In the adjustable ankle stop of a child's leg brace, a rounded steel lobe, 3 mm wide and of 4.5 mm radius, pushes against a polyurethane tube through this part. Taking the mouth of the surrounding steel cartridge as datum, its greased bore is 5.5 mm across and 11.5 mm deep, and the tube, 5.6 mm outside, 2.9 mm inside and 8.5 mm long, fills it from the bottom; the lobe stays outside the mouth, meets the part up to 1.5 mm off centre, and pushes with up to 1,565 N while the tube gives about 1.05 mm. Forty are needed a year, and sweat can reach them.

The contact with the lobe decides the material. A 4.5 mm radius on a flat, 3 mm wide at 1,565 N, gives about 2.0 GPa of line pressure (√(522 N/mm x 110,000 MPa / (π x 4.5 mm))). Soft stainless would dent, so I turn it from 420 and harden it to 52 HRC. That grade also tolerates sweat once passivated.

The body is 5.4 mm across, 0.1 mm under the bore, so it slides and still keeps the tube from squeezing past. It is 4.5 mm long: 3 mm fills the bore above the tube and guides it, and 1.5 mm stands out. After 1.05 mm of travel 0.45 mm is still proud, so the lobe does not reach the cartridge's rim.

The outer face is flat over 4.8 mm, which covers contact 1.5 mm off centre. At the other end a 3 mm stem, 1.5 mm long, presses into the tube's 2.9 mm bore, so the two stay together when the cartridge is taken out.

CAD program (FreeCAD, mm):

```python
"""Plunger. It slides in the cartridge's bore.

Z = 0 is the outer face, which stands 1.5 mm outside the cartridge's mouth; Z runs into the bore.
"""

import FreeCAD as App
import Part
from FreeCAD import Vector

EDGE = 0.3
PLUNGER_D = 5.4
PLUNGER_L = 4.5
POINT_D = 3
POINT_L = 1.5


def turned(*profile):
    """A body of revolution about Z from (diameter, z)."""
    points = [Vector(d / 2, 0, z) for d, z in profile]
    face = Part.Face(Part.makePolygon(points + [points[0]]))
    return face.revolve(Vector(0, 0, 0), Vector(0, 0, 1), 360)


PLUNGER_TOP = PLUNGER_L + POINT_L
PLUNGER_PROFILE = [(POINT_D - 2 * EDGE, PLUNGER_TOP), (POINT_D, PLUNGER_TOP - EDGE), (POINT_D, PLUNGER_L), (PLUNGER_D, PLUNGER_L), (PLUNGER_D, EDGE), (PLUNGER_D - 2 * EDGE, 0)]

result = turned((0, PLUNGER_TOP), *PLUNGER_PROFILE, (0, 0))
Part.show(result)
```
